Everything electrical in a pool cleaner except its lamps lives in this container, 2.5 m under water at 0.25 bar; 40,000 a year. From the pool floor (z 0) and the cleaner's centre, it stands in a well 129 × 99 mm at z 13, whose floor has an opening of 112 × 82 mm, closes at z 99.5 against a flat lid with a 3 mm silicone cord, and gives a filter collar's foam a face at z 95.5; two 36 mm motors hang from the lid at (25, −24) and (−25, 24), down to z 41. Inside are a 56 × 70 × 19 mm battery at x −29 with strap feet at (−25, ±41), z 26, and a 54 × 64 mm board at (30, 10), z 26; through the floor go an 18 mm flanged button boot at (24, −4), 3 mm water contacts at (10, −33) and (48, −33), and a keyed charging recess 17 × 9 × 8 mm at (29, −32) with two 3 mm pins 8 mm apart, none of which may touch the ground when it is set down.

Pressure and sealing decide this box. I mould it in ABS with 3 mm walls; as a flat plate about 90 mm across, the floor sees some 10 MPa at full depth, a quarter of the material's strength.

The top is 130 × 100 mm, and 1.5° of draft narrows the box so that it enters the well. A 4 mm thick flange carries a groove 2.2 mm deep, which squeezes the cord by 27%. Fourteen screw bosses stand outside the groove, so no screw hole leads into the dry space, and the flange's underside is the face for the foam.

Each pin and contact has a 5.3 mm O-ring seat, which squeezes a 1.5 mm cord by 23%. Ribs on the floor frame the battery, a collar locates the boot, and bosses lift the board to z 26.

Two runners reach down to z 10 and keep the button and contacts off the ground.

The part in CadQuery (millimetres):

```python
"""Sealed box."""

import math
import cadquery as cq

WALL = 2.5
DRAFT = 1.0
RIB_DRAFT = 0.6
RIB = 1.5
BOSS_D = 6.6
PILOT_D = 2.3
SIDES = (1, -1)
BOX_SIZE, BOX_BOTTOM_Z, BOX_TOP_Z, BOX_WALL, BOX_DRAFT = (130, 100, 14), 13.5, 99.5, 3, 1.5
FLANGE_W, FLANGE_T = 5.3, 4
RUNNER_X, RUNNER_L, RUNNER_T = 53.4, 60, 2  # the box stands on two runners when it is set down, clear of its button and water contacts
STUB_D = 5  # the sprue is cut off level with them
GROOVE_OUT = 1.4
GROOVE_W = 4
GROOVE_DEPTH = 2.2
LID_SCREW_OUT, LID_SCREW_XS, LID_SCREW_YS = 7.6, (-34, 0, 34), (-17, 17)  # along the sides, and one at each corner
BATTERY_X = -29
BATTERY_SIZE = (56, 70, 19)
STRAP_X = -25
STRAP_SCREW_Y = 41
STRAP_FOOT_Z = 26
BOARD_AT = (30, 10)
BOARD_Z = 26
BOARD_HOLES = [(s * 22, t * 27) for s in SIDES for t in SIDES]
BUTTON_AT = (24, -4)
BUTTON_HOLE_D = 12
BOOT_D = 18
COLLAR_H = 4
PORT_AT, PORT_SIZE, PORT_DEPTH, PORT_PITCH = (29, -32), (17, 9), 8, 8
PORT_BOSS_H = 2
CHARGE_PIN_D = 3
GLAND_D = 5.3
GLAND_DEPTH = 2
GLAND_BOSS_D = 7.6
CONTACTS = [(10, -33), (48, -33)]
CONTACT_D = 3
STUD_PLAY = 0.1
FLOOR_Z = 10
BOX_FLOOR_Z = BOX_BOTTOM_Z + BOX_WALL
PORT_PINS = [(PORT_AT[0] + s * PORT_PITCH / 2, PORT_AT[1]) for s in SIDES]
PORT_ROOF_Z = BOX_BOTTOM_Z + PORT_DEPTH
PORT_BOSS_Z = PORT_ROOF_Z + WALL + PORT_BOSS_H
FLANGE_Z = BOX_TOP_Z - FLANGE_T
BOARD_SCREWS = [(BOARD_AT[0] + x, BOARD_AT[1] + y) for x, y in BOARD_HOLES]
STRAP_SCREWS = [(STRAP_X, s * STRAP_SCREW_Y) for s in SIDES]


def lean(height, angle):
    return height * math.tan(math.radians(angle))


def polar(r, angle, about=(0, 0)):
    return about[0] + r * math.cos(math.radians(angle)), about[1] + r * math.sin(math.radians(angle))


def oblong(w, h, r, grow=0):
    return cq.Sketch().rect(w + 2 * grow, h + 2 * grow).vertices().fillet(r + grow).reset()


def prism(sketch, z0, z1, draft=DRAFT, at=(0, 0), angle=0):
    """The outline at z0, narrowing toward z1 by the draft."""
    plane = cq.Workplane("XY", origin=(*at, z0)).transformed(rotate=(0, 0, angle))
    return plane.placeSketch(sketch).extrude(z1 - z0, taper=draft)


def posts(places, d, z0, z1, draft=RIB_DRAFT):
    """Bosses or core pins, d across at z0, narrowing toward z1 by the draft."""
    h, base, up = abs(z1 - z0), cq.Vector(0, 0, 0), cq.Vector(0, 0, z1 - z0)
    if draft:
        solid = cq.Solid.makeCone(d / 2, d / 2 - lean(h, draft), h, base, up)
    else:
        solid = cq.Solid.makeCylinder(d / 2, h, base, up)
    return cq.Workplane("XY", origin=(0, 0, z0)).pushPoints(places).eachpoint(lambda loc: solid.moved(loc))


def pilots(places, z0, z1):
    return posts(places, PILOT_D + 0.1, z0, z1, RIB_DRAFT)


def rib(x, y0, y1, z0, z1, t=RIB, draft=RIB_DRAFT):
    """A rib along y from y0 to y1, t thick at its root z0."""
    return cq.Workplane("XY", origin=(x, (y0 + y1) / 2, z0)).rect(t, abs(y1 - y0)).extrude(z1 - z0, taper=draft)


def ring(size, grow, t, z0, z1, draft=RIB_DRAFT, at=(0, 0)):
    """A wall round the outline, t thick at its root z0."""
    return prism(oblong(*size, grow + t), z0, z1, draft, at).cut(prism(oblong(*size, grow), z0, z1, -draft, at))


def collar(at, d, t, z0, z1, draft=RIB_DRAFT):
    return posts([at], d + 2 * t, z0, z1, draft).cut(posts([at], d, z0, z1, -draft))


CORNER = (BOX_SIZE[0] / 2 - BOX_SIZE[2], BOX_SIZE[1] / 2 - BOX_SIZE[2])  # the centre of the box's rounded corner
LID_LOBES = ([((x, s * CORNER[1]), s * 90) for s in SIDES for x in LID_SCREW_XS] + [((s * CORNER[0], y), 90 - s * 90) for s in SIDES for y in LID_SCREW_YS]
             + [((s * CORNER[0], t * CORNER[1]), t * (90 - s * 45)) for s in SIDES for t in SIDES])  # from where, and which way, each stands out
LID_SCREWS = [polar(BOX_SIZE[2] + LID_SCREW_OUT, angle, about) for about, angle in LID_LOBES]


def box_body(inset=0.0):
    return prism(oblong(*BOX_SIZE, -inset), BOX_TOP_Z, BOX_BOTTOM_Z + inset, BOX_DRAFT)


def flange():
    body = prism(oblong(*BOX_SIZE, FLANGE_W), BOX_TOP_Z, FLANGE_Z)
    lobe = oblong(BOSS_D + 4.4, BOSS_D + 0.4, 1.8)
    for about, angle in LID_LOBES:
        at = polar(BOX_SIZE[2] + LID_SCREW_OUT - 2, angle, about)
        body = body.union(prism(lobe, BOX_TOP_Z, FLANGE_Z, at=at, angle=angle))
    return body


def port(grow=0.0):
    """The charging port's outline: one square end and one round, so the charger's plug fits one way."""
    w, h = PORT_SIZE[0] / 2 + grow, PORT_SIZE[1] / 2 + grow
    return (
        cq.Sketch()
        .rect(2 * w, 2 * h)
        .vertices("<X")
        .fillet(1 + grow)
        .reset()
        .vertices(">X")
        .fillet(h - 0.3)
        .reset()
    )


def port_pocket(out=0.0):
    return prism(port(out), BOX_BOTTOM_Z - (out > 0), PORT_ROOF_Z + out, 2, PORT_AT)


floor = BOX_FLOOR_Z
box = box_body().faces("<Z").edges().fillet(3)
box = box.union(flange()).union(posts(LID_SCREWS, BOSS_D, FLANGE_Z, BOX_TOP_Z - 8.5))
for s in SIDES:
    box = box.union(rib(s * RUNNER_X, -RUNNER_L / 2, RUNNER_L / 2, BOX_BOTTOM_Z, FLOOR_Z, RUNNER_T, 3))
box = box.union(posts([(0, 0)], STUB_D, BOX_BOTTOM_Z, FLOOR_Z, 2))
box = box.cut(box_body(BOX_WALL))
box = box.cut(ring(BOX_SIZE, GROOVE_OUT - GROOVE_W / 2, GROOVE_W, BOX_TOP_Z, BOX_TOP_Z - GROOVE_DEPTH, 0))

# on the floor: bosses, the battery's cradle, the button's collar, the port
box = box.union(posts(BOARD_SCREWS, BOSS_D - 0.4, BOARD_Z, floor, -RIB_DRAFT))
box = box.union(posts(STRAP_SCREWS, BOSS_D - 0.4, STRAP_FOOT_Z, floor, -RIB_DRAFT))
for x, y in STRAP_SCREWS:
    box = box.union(rib(x, y, math.copysign(BOX_SIZE[1] / 2 - BOX_WALL - 1, y), floor, STRAP_FOOT_Z - 0.5, 3.4))
box = box.union(ring((*BATTERY_SIZE[:2], 1), 0.3, RIB, floor, floor + 6, at=(BATTERY_X, 0)))
box = box.union(collar(BUTTON_AT, BOOT_D + 0.4, 1.8, floor, floor + COLLAR_H))
box = box.union(port_pocket(WALL).intersect(posts([PORT_AT], 40, floor - 1, BOARD_Z, 0)))
box = box.union(posts(CONTACTS, GLAND_BOSS_D, floor, floor + 4))
box = box.union(prism(oblong(PORT_PITCH + GLAND_BOSS_D, GLAND_BOSS_D, GLAND_BOSS_D / 2 - 0.3), PORT_ROOF_Z + WALL, PORT_BOSS_Z, at=PORT_AT))
box = box.cut(port_pocket()).cut(posts([BUTTON_AT], BUTTON_HOLE_D, floor, BOX_BOTTOM_Z, -3))
box = box.cut(posts(PORT_PINS, CHARGE_PIN_D + STUD_PLAY, PORT_ROOF_Z, PORT_BOSS_Z, 0))
box = box.cut(posts(CONTACTS, CONTACT_D + STUD_PLAY, BOX_BOTTOM_Z, BOARD_Z, 0))
for places, z in ((PORT_PINS, PORT_ROOF_Z), (CONTACTS, BOX_BOTTOM_Z)):
    box = box.cut(posts(places, GLAND_D, z, z + GLAND_DEPTH, 0))
box = box.cut(pilots(BOARD_SCREWS + STRAP_SCREWS, BOARD_Z, floor))
box = box.cut(pilots(LID_SCREWS, BOX_TOP_Z, BOX_TOP_Z - 9))

result = box
```
